- Closes the open end of a robot's hip drum, and carries the stub on which that end of the joint turns.
- Datum: the drum's end face, on the joint's axis, measured outward.
- Drum: 107 outside, 90 bore, three M3 threads at 48.5 radius, 120° apart.
- The fork's cheek turns past at 4 mm. Nothing may touch it.
- Stub: a steel piece with a 30 mm foot, held by one M5 screw through its middle that reaches 6 mm past the foot. Its bearing lies from 5.5 to 12.5 mm.
- Inside, wiring leaves 12 mm free behind the datum.
- Load: a hard landing puts 2.35 kN across the stub.
- Driver electronics behind it must stay clean.
- 40 a year.

There are only 4 mm between drum and cheek, so the lid is a 3 mm disc, 107 across, which leaves 1 mm of air. Its three M3 screws are countersunk to lie flush.

The landing load has to get from stub to drum without shearing those screws. The stub's foot drops 1 mm into a 30 mm recess. After the foot's chamfer about 0.6 mm bears, and 2,350 / (30 × 0.6) = 131 MPa is safe in 7075-T6. On the back a 1 mm spigot, 89.9 across, fits the drum's bore and passes the load on at 2,350 / 90 = 26 MPa. It also centres the stub on the joint's axis.

A disc this thin gives the M5 screw too little thread. A small boss, 11 mm across, stands 3 mm further inward and makes it 6 mm long, well inside the free room. I mill the lid from plate, recess on one side and spigot on the other.

The model, in build123d:

```python
"""Large drum lid. Closes the board's end of a drum, and carries the idler of a fork. z = 0 is its outer face."""

import math
from collections import namedtuple
from build123d import *

CLEARANCE = {2: 2.4, 2.5: 2.9, 3: 3.4, 4: 4.5, 5: 5.5, 6: 6.6}
COUNTERBORE = {2: 4.4, 2.5: 5.2, 3: 6.4, 4: 8.2, 5: 9.6, 6: 11}
SUNK = "ISO10642"
BEARINGS = {"6803": (17, 26, 5), "6804": (20, 32, 7), "6806": (30, 42, 7), "NJ1004": (20, 42, 12), "3008": (8, 22, 11)}
Screws = namedtuple("Screws", "head d length grip seats")  # a seat's z points out of the hole
Motor = namedtuple("Motor", "d stack winding gap_d bore torque stator_grams rotor_grams")
Drive = namedtuple("Drive", "name motor gear ratio rated peak speed grams flange rim body length "
                            "output deep mouth bolts flange_pcd flange_screw output_pcd output_screw board hollow")
SMALL_BOARD, LARGE_BOARD = 47, 68
Hollow = namedtuple("Hollow", "name bearing journal bore tube tube_bore rotor_ring output_ring")  # diameters round the slip ring
NARROW, WIDE = Hollow("", "6804", 20, 16.5, 15.6, 13, 35.2, 22), Hollow("wide ", "6806", 30, 26.5, 25.6, 23, 55.2, 32)
LARGE = Drive("Large", Motor(85, 26, 5.5, 63, 51, 2.9, 520, 200), "cycloidal", 47, 122, 200, 600, 980,
              flange=106, rim=10, body=90, length=30, output=72, deep=15, mouth=26, bolts=6,
              flange_pcd=98, flange_screw=4, output_pcd=52, output_screw=6, board=LARGE_BOARD, hollow=WIDE)
SMALL = Drive("Small", Motor(50, 14, 4, 35, 26, 0.42, 112, 49), "strain wave", 80, 15, 30, 460, 210,
              flange=66, rim=7, body=54, length=16, output=44, deep=9, mouth=20, bolts=4,
              flange_pcd=60, flange_screw=3, output_pcd=33, output_screw=3, board=SMALL_BOARD, hollow=NARROW)
LID = 3
Idler = namedtuple("Idler", "name bearing")
HIP_IDLER = Idler("Hip idler", "6806")
ADD = Mode.ADD
CUT = Mode.SUBTRACT
HOME = Location()


def polar(r, angle):
    return r * math.cos(math.radians(angle)), r * math.sin(math.radians(angle))


def joined(arcs):
    """The face inside a row of points and three-point arcs, with straight lines between them."""
    edges = []
    for this, following in zip(arcs, arcs[1:] + arcs[:1]):
        if len(this) == 3:
            edges.append(Edge.make_three_point_arc(*this))
        if (following[0] - this[-1]).length > 1e-6:
            edges.append(Edge.make_line(this[-1], following[0]))
    return Face(Wire(edges))


def outline(*corners):
    """A sketch through corners (u, v), or (u, v, radius) where they are rounded."""
    points, arcs = [Vector(*c[:2]) for c in corners], []
    for k, (corner, p) in enumerate(zip(corners, points)):
        if len(corner) == 2:
            arcs.append([p])
            continue
        a, b = (points[k - 1] - p).normalized(), (points[(k + 1) % len(points)] - p).normalized()
        half, r = math.acos(a.dot(b)) / 2, corner[2]
        arcs.append([p + a * (r / math.tan(half)), p + (a + b).normalized() * (r / math.sin(half) - r), p + b * (r / math.tan(half))])
    return joined(arcs)


def boss(seats, d, start, end, mode=ADD):
    with Locations(*[s * Pos(0, 0, (start + end) / 2) for s in (seats if isinstance(seats, list) else [seats])]):
        Cylinder(d / 2, abs(end - start), mode=mode)


def hole(seats, d, start, end):
    boss(seats, d, start, end, CUT)


def turned(*profile, at=HOME, mode=ADD):
    """A profile of corners (radius, z), revolved about the z of a frame."""
    axis = Plane(at)
    revolve(at * (Plane.XZ * outline(*profile)), Axis(axis.origin, axis.z_dir), mode=mode)


def countersink(at, d):
    turned((0, 0), (1.12 * d, 0), (0, -1.12 * d), at=at, mode=CUT)


def clear(screws, sunk=0):
    """Clearance holes, counterbored for the heads over the length sunk."""
    hole(screws.seats, CLEARANCE[screws.d], -screws.grip - 0.01, 0)
    if screws.head == SUNK:
        for s in screws.seats:
            countersink(s, screws.d)
    if sunk:
        hole(screws.seats, COUNTERBORE[screws.d], 0, sunk)


def lid_screws(drive, at=HOME):
    angles = (90, 270) if drive is SMALL else (60, 180, 300)
    return Screws(SUNK, 3, 8, LID, [at * Pos(*polar(drive.flange_pcd / 2 - 0.5, a)) for a in angles])


drive = LARGE
idler = HIP_IDLER

r, spigot, recess = drive.flange / 2 + 0.5, drive.body / 2 - 0.05, BEARINGS[idler.bearing][0] / 2
with BuildPart() as lid:
    turned((0, -1), (recess, -1), (recess, 0), (r, 0), (r, -LID), (spigot, -LID), (spigot, -LID - 1), (5.5, -LID - 1), (5.5, -LID - 4), (0, -LID - 4))
    hole(HOME, 5, 0, -LID - 4)
    clear(lid_screws(drive)._replace(grip=LID + 1))

result = lid.part
```
